A small outdoor service robot has independent front wheels. This part is the body of the lower suspension arm. Its datum is the inner pivot axis.

- Join a pivot tube, 25 outside and 108 long, on the inner axis to one 25 outside and 48 long on a parallel axis 175 mm outboard.
- Carry two damper lugs on its upper face. They are 5 thick and 21 apart, with feet 32 long centred 123 mm outboard.
- Take 1.6 kN upward at the outer axis, three times that over bumps, and 2.2 kN fore and aft in braking.
- Swing 10° up and down. Fork cheeks 111 apart straddle the inner end up to 17 mm outboard. Cheeks 51 apart straddle the outer end from 159 mm on.
- Withstand stones, rain and salt.
- 300 a year.

The arm is bent by the wheel and pulled sideways by the brake, so I use one flat plate: 10 mm S355, laser cut, with no bends.

The worst upward bending is at the damper, 52 mm inside the outer axis: 1.6 kN × 52 mm = 83 N m. The plate is 75 wide there, which gives 67 MPa, or about 200 over a bump. S355 leaves a factor of 1.8; S235 would leave 1.2.

The plate is 104 wide at the inner tube and tapers to 42 at the outer one, so it clears both forks. Braking puts 2.2 kN × 26 mm on the start of that neck, only 20 MPa.

A window of 83 × 44 with 20 mm corners takes weight out of the wide half. It ends just short of the lug feet, so they stand on solid plate.

The part in CadQuery (millimetres):

```python
"""Lower wishbone."""

import cadquery as cq

LONG_SLEEVE = 108
SHORT_SLEEVE = 48
SLEEVE_D = 25
PIVOT_X = 237
UPRIGHT_X = 412

window = 44

root, tip, wide, slim = SLEEVE_D / 2, UPRIGHT_X - PIVOT_X - SLEEVE_D / 2, LONG_SLEEVE / 2 - 2, SHORT_SLEEVE / 2 - 3

arm = (
    cq.Workplane("XY")
    .polyline([
        (root, -wide), (100, -wide), (tip - 14, -slim), (tip, -slim),
        (tip, slim), (tip - 14, slim), (100, wide), (root, wide),
    ])
    .close()
    .extrude(5, both=True)
)
arm = arm.edges(cq.selectors.BoxSelector((99, -wide - 1, -1), (101, wide + 1, 1))).fillet(40)
arm = arm.edges(cq.selectors.BoxSelector((tip - 15, -slim - 1, -1), (tip - 13, slim + 1, 1))).fillet(10)

opening = cq.Workplane("XY").box(83, window, 20).edges("|Z").fillet(20).translate((65, 0, 0))

result = arm.cut(opening)
```
